On a vertical 25 mm spindle, a toothed pulley hangs below a ball bearing. Something must hold the two apart while a shaft nut draws the whole stack tight.

- Spindle: 25 mm, plain over this length; the pulley has its own key.
- Above: the inner ring of a 6205 bearing, 33.6 mm across its shoulder. The outer ring and shield stand still and must not be touched.
- Below: the aluminium pulley's upper face, 8 mm under the ring.
- Around it: a fixed housing lip with a 45 mm bore.
- Clamping force of the M25 × 1.5 nut, taken as 10 kN. Speed 13 turns a second.
- Must slide on by hand.

A plain ring does it, turned and bored from C45. The length is the gap itself, 8 mm, and its two end faces must be parallel, because the nut pulls the bearing ring square against them.

The bore is 25.2 mm, so the ring slips over the spindle without being pressed. The outside is 32 mm. That stays within the bearing's 33.6 mm inner shoulder, so nothing rubs on the shield, and it leaves 6.5 mm to the housing lip.

Chamfers of 0.5 mm on the outer edges leave a face from 25.2 to 31 mm, or 256 mm². The pulley's 8 mm keyway runs out through its upper face and takes 24 mm² of that, so under 10 kN the aluminium bears 43 MPa. The bearing ring's corner is rounded by about 1 mm, so it touches only from 27 to 31 mm, on 182 mm², at 55 MPa. Both are low, for the aluminium and for the steel. The key carries the torque, so the ring needs no keyway.

CAD program (build123d, mm):

```python
"""Pulley spacer."""

from build123d import *

SPINDLE_D = 25
COLLAR_D = 32
HOUSING_FLOOR = -60
BIG_PULLEY_Z = -90
BIG_PULLEY_W = 22


def outline(points, plane=Plane.XY):
    """A face through corners (u, v), or (u, v, radius) for a rounded one."""
    with BuildSketch() as sketch:
        turn = sum(a[0] * b[1] - b[0] * a[1] for a, b in zip(points, [*points[1:], points[0]]))
        Polygon(*[p[:2] for p in (points if turn > 0 else points[::-1])], align=None)
        for u, v, radius in (p for p in points if len(p) == 3):
            fillet(sketch.vertices().sort_by_distance((u, v, 0))[0], radius)
    return plane * sketch.sketch.face()


def turned(profile, mode=Mode.ADD):
    """A profile of (diameter, z) corners revolved about z."""
    revolve(outline([(d / 2, *rest) for d, *rest in profile], Plane.XZ), Axis.Z, mode=mode)


def sleeve(bore, outside, z, edge=0):
    """A ring, or with no bore a bar, with its outer edges chamfered."""
    rim = [(outside - 2 * edge, z[0]), (outside, z[0] + edge), (outside, z[1] - edge), (outside - 2 * edge, z[1])]
    turned([(bore, z[0]), *(rim if edge else rim[1:3]), (bore, z[1])])


bore = SPINDLE_D + 0.2
outside = COLLAR_D
length = HOUSING_FLOOR - BIG_PULLEY_Z - BIG_PULLEY_W
edge = 0.5

with BuildPart() as ring:
    sleeve(bore, outside, (0, length), edge)

result = ring.part
```
